This part closes the back of a servomotor and shields its encoder from dust and water jets at about 110 °C. All stations run back from its open rim, which clamps a flat gasket on a 59.8 mm square shield with corner flutes 19.6 mm off both centre planes. Angles run anticlockwise from the horizontal, seen from behind the motor. The shield has four M3 threads on a 63 mm circle at 32° and every 90° on; at 58° and every 90° on, M3 heads stand 2.6 mm past the rim. Inside, a 44 mm encoder reaches 30.6 mm and its lead's loop 38 mm. On the top flat sits a 21 × 24 mm cable housing that starts at 4.6 mm, with M2.5 screws at 19.6 mm, 7.5 mm either side of centre. Its lead enters at 16.8 mm, plug first (13 × 4.5 × 3.2 mm). Length may reach 55 mm; 30,000 a year.

A deep box with screw lobes, pockets and inner ribs, wanted 30,000 times a year, suits die casting in A380. The outside tapers 0.8° and the room 1.4° so that it leaves the die; only the rim is faced, for the gasket.

The room is round, 27.2 mm in radius, with a bay toward each flat, which gives the lead a way past the encoder. The back is 2.3 mm thick, with a 1 mm crown that adds room for the loop. Overall length is 41.6 mm.

Long M3 screws seat at 37.2 mm, in notches that sink their heads. Beside them the lobe wall thins to 0.7 mm, the casting's thinnest place. Notches 3.4 mm deep at the rim clear the shield's screw heads.

Two inner ribs take the housing's M2.5 threads blind, so no screw opens a leak. The 8 mm lead hole passes the plug end first.

CAD program (FreeCAD, mm):

```python
"""Encoder cover."""

import math
import FreeCAD as App
import Part
from FreeCAD import Vector

FRAME, LENGTH = 60, 125
HALF = FRAME / 2
FLUTE, FLUTE_R, LOBE_R = 19.7, 6, 1.2  # corner flutes let the mounting bolts pass
TIE_PCD, TIE_ANGLE = 63, 58  # end cap screws; the cover screws take the other four lobes
M3_CLEAR = 3.4
CAST_STOCK = 0.4
CORE_DRAFT = 3
FLANGE_T = 7
NOTCH_R = 3.2
SHELL_L = 72
SHELL_END = FLANGE_T + SHELL_L
SHIELD_T = 4
GASKET_GAP = 0.4
COVER_AT = SHELL_END + SHIELD_T + GASKET_GAP
CROWN_D, CROWN_H = 46, 1
COVER_L = LENGTH - CROWN_H - COVER_AT
COVER_HALF, COVER_WALL, COVER_DRAFT, ROOM_DRAFT, COVER_EDGE = 29.9, 2.3, 0.8, 1.4, 1
ROOM_R, ROOM_BAY = 27.2, 22  # the room is round, with a bay toward each flat
HEAD_ROOM, COVER_SEAT = 3.4, 37.2  # notch over each shield screw; seat of each cover screw
RIB_Y, RIB_W, RIB_R, RIB_FROM, RIB_THREAD, RIB_DRILL = 8.5, 8, 22.4, 14.5, 5.2, 5.9  # the outlet's screws end blind in two ribs
COVER_HOLE, COVER_HOLE_AT = 8, 100.2  # the lead's inner plug passes it end first
SIGNAL = dict(at=88, foot_x=15, foot_y=7.5)


def tan(degrees):
    return math.tan(math.radians(degrees))


def polar(radius, degrees):
    return radius * math.cos(math.radians(degrees)), radius * math.sin(math.radians(degrees))


def turned(points, degrees):
    """Points (x, y, ...) turned about the origin."""
    c, s = polar(1, degrees)
    return [(c * x - s * y, s * x + c * y, *rest) for x, y, *rest in points]


def four(radius, first):
    return [polar(radius, first + 90 * k) for k in range(4)]


TIES = four(TIE_PCD / 2, TIE_ANGLE)
COVER_TIES = four(TIE_PCD / 2, 90 - TIE_ANGLE)


def outline(corners, z):
    """A wire at z through corners (x, y, radius)."""
    points = [Vector(x, y, z) for x, y, _ in corners]
    count = len(points)
    bends = []
    for i, (_, _, radius) in enumerate(corners):
        p = points[i]
        if not radius:
            bends.append((p,))
            continue
        u = (points[i - 1] - p).normalize()
        v = (points[(i + 1) % count] - p).normalize()
        half = u.getAngle(v) / 2
        setback = radius / math.tan(half)
        middle = (u + v).normalize() * (radius / math.sin(half) - radius)
        bends.append((p + u * setback, p + middle, p + v * setback))
    edges = []
    for i, bend in enumerate(bends):
        if len(bend) == 3:
            edges.append(Part.Arc(*bend).toShape())
        edges.append(Part.LineSegment(bend[-1], bends[(i + 1) % count][0]).toShape())
    return Part.Wire(edges)


def fluted(inset=0.0):
    """Corners of the body's section: a square with a flute at each corner."""
    flat, flute = HALF - inset, FLUTE - inset
    corner = [(flat, flute, LOBE_R), (flute, flute, FLUTE_R + inset), (flute, flat, LOBE_R)]
    half = corner + turned(corner, 90)
    return half + turned(half, 180)


def drafted(corners_at, z0, z1, degrees):
    """Two sections to loft: corners_at(inset) at z0, and moved by the draft at z1."""
    return [outline(corners_at(0), z0), outline(corners_at(abs(z1 - z0) * tan(degrees)), z1)]


def lobe_notch(centre, grow=0.0):
    """Corners of the room for a screw head that takes the whole lobe away."""
    x, y = (abs(v) - NOTCH_R - grow for v in centre)
    sx, sy = (math.copysign(1, v) for v in centre)
    return [(sx * x, sy * y, NOTCH_R + grow), (sx * (x + 12), sy * y, 0), (sx * (x + 12), sy * (y + 12), 0), (sx * x, sy * (y + 12), 0)]


def rib(side, grow=0.0):
    """Corners of a rib's section."""
    x, y = side * RIB_Y, RIB_R + 4
    w, h, r = RIB_W / 2 + grow, 4 + grow, 1 + grow
    return [(x - w, y - h, r), (x + w, y - h, r), (x + w, y + h, r), (x - w, y + h, r)]


def tapped(d, pitch, thread, depth):
    """A tapped hole from z = 0 down, with the drill's 140 degree point, as a tool that stands 1 proud."""
    r, drill = d / 2, (d - pitch) / 2
    section = [(0, 1), (r, 1), (r, -thread), (drill, -thread), (drill, -depth), (0, -depth - drill / tan(70)), (0, 1)]
    face = Part.Face(Part.makePolygon([Vector(x, 0, z) for x, z in section]))
    return face.revolve(Vector(0, 0, 0), Vector(0, 0, 1), 360)


def cover_face():
    """The drafted top flat of the cover, toward +Y, with its x along the motor."""
    c, s = polar(1, COVER_DRAFT)
    turn = App.Rotation(Vector(0, -s, c), Vector(1, 0, 0), Vector(0, c, s), "ZXY")
    return App.Placement(Vector(0, COVER_HALF, 0), turn)


def cover_room(z):
    """The section of the room inside the cover at z."""
    inset = z * tan(ROOM_DRAFT)
    r = ROOM_R - inset
    flat = COVER_HALF - COVER_WALL - inset
    bay = ROOM_BAY / 2 - inset
    f = 0.9
    q = math.sqrt(0.5)
    # centre of the fillet between the bay's side and the round wall
    cy = bay + f
    cx = math.sqrt((r + f) ** 2 - cy ** 2)
    centre = Vector(cx, cy, z)
    toward = (Vector(0, -1, 0) + Vector(-cx, -cy, 0).normalize()).normalize()
    middle = centre + toward * f
    k = r / (r + f)
    half = [
        (flat, bay - f, z),
        (flat - f + f * q, bay - f + f * q, z),
        (flat - f, bay, z),
        (cx, bay, z),
        (middle.x, middle.y, z),
        (k * cx, k * cy, z),
    ]
    quarter = [(flat, f - bay, z)] + half + [(r * q, r * q, z)] + [(y, x, h) for x, y, h in reversed(half)]
    edges = []
    for turn in (0, 90, 180, 270):
        p = [Vector(*point) for point in turned(quarter, turn)]
        edges += [
            Part.LineSegment(p[0], p[1]).toShape(),
            Part.Arc(p[1], p[2], p[3]).toShape(),
            Part.LineSegment(p[3], p[4]).toShape(),
            Part.Arc(p[4], p[5], p[6]).toShape(),
            Part.Arc(p[6], p[7], p[8]).toShape(),
            Part.Arc(p[8], p[9], p[10]).toShape(),
            Part.LineSegment(p[10], p[11]).toShape(),
            Part.Arc(p[11], p[12], p[13]).toShape(),
        ]
    return Part.Wire(edges)


def edges_at(shape, z):
    return [e for e in shape.Edges if abs(e.CenterOfMass.z - z) < 1e-3]


def cover_outside():
    gap = HALF - COVER_HALF - CAST_STOCK * tan(COVER_DRAFT)
    outside = Part.makeLoft(drafted(lambda inset: fluted(gap + inset), -CAST_STOCK, COVER_L, COVER_DRAFT), True)
    outside = outside.makeFillet(COVER_EDGE, edges_at(outside, COVER_L))
    outside = outside.fuse(Part.makeCone(CROWN_D / 2 + CROWN_H, CROWN_D / 2, CROWN_H, Vector(0, 0, COVER_L)))
    for centre in COVER_TIES:
        outside = outside.cut(Part.makeLoft(drafted(lambda inset: lobe_notch(centre, -inset), COVER_L, COVER_SEAT, CORE_DRAFT), True))
    return outside


def cover_casting():
    floor = COVER_L - COVER_WALL
    casting = cover_outside()
    for centre in TIES:
        casting = casting.cut(Part.makeLoft(drafted(lambda inset: lobe_notch(centre, -inset), -CAST_STOCK, HEAD_ROOM, CORE_DRAFT), True))
    room = Part.makeLoft([cover_room(-CAST_STOCK), cover_room(floor)], True)
    room = room.makeFillet(0.8, edges_at(room, floor))
    room = room.fuse(Part.makeCone(CROWN_D / 2 - 1, CROWN_D / 2 - 1 - CROWN_H, CROWN_H, Vector(0, 0, floor)))
    for side in (-1, 1):
        room = room.cut(Part.makeLoft(drafted(lambda grow: rib(side, grow), RIB_FROM, COVER_L, ROOM_DRAFT), True, True))
    return casting.cut(room)


COVER_FOOT_HOLES = [(SIGNAL["at"] + SIGNAL["foot_x"] - COVER_AT, side * SIGNAL["foot_y"]) for side in (-1, 1)]
COVER_LEAD_HOLE = (COVER_HOLE_AT - COVER_AT, 0)

cover = cover_casting()
cover = cover.cut(Part.makeBox(2 * FRAME, 2 * FRAME, 10, Vector(-FRAME, -FRAME, -10)))  # gasket face
for x, y in COVER_TIES:
    cover = cover.cut(Part.makeCylinder(M3_CLEAR / 2, COVER_SEAT + 2, Vector(x, y, -1)))
lead_hole = Part.makeCylinder(COVER_HOLE / 2, 8 + 1, Vector(*COVER_LEAD_HOLE, -8))
cover = cover.cut(lead_hole.transformed(cover_face().toMatrix()))
for x, y in COVER_FOOT_HOLES:
    spot = cover_face() * App.Placement(Vector(x, y, 0), App.Rotation())
    cover = cover.cut(tapped(2.5, 0.45, RIB_THREAD, RIB_DRILL).transformed(spot.toMatrix()))

result = cover
Part.show(result)
```
